Stacked 49.7 mm long, these sheets form the stator core of a flooded outrunner that gives 2.9 N m at 3,100 rpm; 500 motors are built a year. All sizes are from the shaft's axis: the stack is bonded on a tube of 21.95 mm diameter and driven by a key 2 mm wide that reaches out to a radius of 11.8 mm, while 14 magnets turn outside it with their faces at 21.2 mm radius, under 0.15 mm of resin, and want 0.5 mm of water and another 0.15 mm of resin inside that. Twelve coils of 0.63 mm wire are wound in place, one to a tooth.

Fourteen poles at 3,100 rpm cycle the field 7 × 51.7 = 362 times a second, so I want thin sheet: M270-35A, 0.35 mm. At 140 sheets a motor, 70,000 a year make a progressive die the clear choice, and strip with bonding varnish on both faces lets the stack be baked together without rivets or welds.

The magnets and the clearances set the outside at 40.8 mm. Twelve teeth, 3.4 mm wide, carry the coils. Each tooth's flux splits two ways in the yoke, so 1.8 mm behind the slots is enough, and the rest of the room goes to copper.

The slot mouths are 2.6 mm wide, which lets the 0.63 mm wire in easily. Slot corners have a 0.3 mm radius.

The key's notch is 2.05 mm wide and lies under a tooth, where the steel is deepest. The same notch lines the sheets up on the stacking mandrel.

The part in build123d (millimetres):

```python
"""Lamination."""

from math import radians, tan
from build123d import *

TUBE_D = 22
KEY_W = 2
STATOR_D = 40.8
SLOTS = 12
SHEET_T = 0.35
TOOTH_W, YOKE_R, SHOE_R, SLOT_MOUTH, SLOT_R = 3.4, 12.8, 19.3, 2.6, 0.3
NOTCH_W, NOTCH_TOP, NOTCH_R = KEY_W + 0.05, TUBE_D / 2 + 1, 0.2


def slot_outline():
    """One winding slot, about the x axis, open through the rim."""
    half = 180 / SLOTS
    foot, shoe = Vector(YOKE_R, -TOOTH_W / 2).rotate(Axis.Z, half), Vector(SHOE_R, -TOOTH_W / 2).rotate(Axis.Z, half)
    neck = shoe.X + (shoe.Y - SLOT_MOUTH / 2) * tan(radians(half))
    side = [(foot.X, foot.Y), (shoe.X, shoe.Y), (neck, SLOT_MOUTH / 2), (STATOR_D / 2 + 0.5, SLOT_MOUTH / 2)]
    return [(x, -y) for x, y in side] + side[::-1]


def teeth_outline(bore, coat=0):
    """The ring of teeth, its slots lined with `coat`."""
    with BuildSketch() as slot:
        Polygon(*slot_outline(), align=None)
        fillet([v for v in slot.vertices() if abs(v.Y) > SLOT_MOUTH / 2 + 0.1], SLOT_R)
        if coat:
            offset(amount=-coat, kind=Kind.INTERSECTION)
    with BuildSketch() as outline:
        Circle(STATOR_D / 2)
        Circle(bore / 2, mode=Mode.SUBTRACT)
        with PolarLocations(0, SLOTS, 180 / SLOTS):
            add(slot.sketch, mode=Mode.SUBTRACT)
    return outline.sketch


with BuildPart() as sheet:
    extrude(teeth_outline(TUBE_D), SHEET_T)
    # the notch clocks the sheet on the stacking mandrel, and then takes the key
    with BuildSketch():
        RectangleRounded(NOTCH_TOP, NOTCH_W, NOTCH_R, align=(Align.MIN, Align.CENTER))
    extrude(amount=SHEET_T, mode=Mode.SUBTRACT)

result = sheet.part
```
